A spring-loaded 6 mm rod on a climbing robot feels for fittings on the rope, and this collar ends its outward travel and works a switch. It sits on the rod against a screw head 10 mm across, which lies 3 mm from the 12 mm flange of the rod's bush when the rod is fully out; a spring then holds it there with 15 N. The switch's lever rests on the same side as the bush, between 7.4 and 11 mm from the rod's axis, and must be released as soon as the rod moves in. The 22 mm foot at the rod's tip has to remain the part nearest the rope. Needed: 120 a year, for outdoor use.

The gap between screw head and bush flange sets the thickness at 3 mm. The head backs the collar up, so the spring's 15 N passes straight through it and the bond to the rod only has to keep it in place.

The diameter is the real choice. The lever starts 7.4 mm from the axis, so a collar the size of the bush flange would miss it. At 20 mm across, the collar covers 2.6 mm of the lever's width and still stays inside the 22 mm foot, which therefore meets anything on the rope first.

It is a plain ring, turned from 6061 bar, reamed to 6 mm and faced to length. Both faces are flat and square to the bore, so the lever sees the same height however the rod turns.

The model, in CadQuery:

```python
"""Feeler collar."""

import cadquery as cq

PIVOT_D = 6
FEELER_COLLAR = (20, 3)

result = (
    cq.Workplane("XY")
    .circle(FEELER_COLLAR[0] / 2)
    .circle(PIVOT_D / 2)
    .extrude(FEELER_COLLAR[1])
)
```
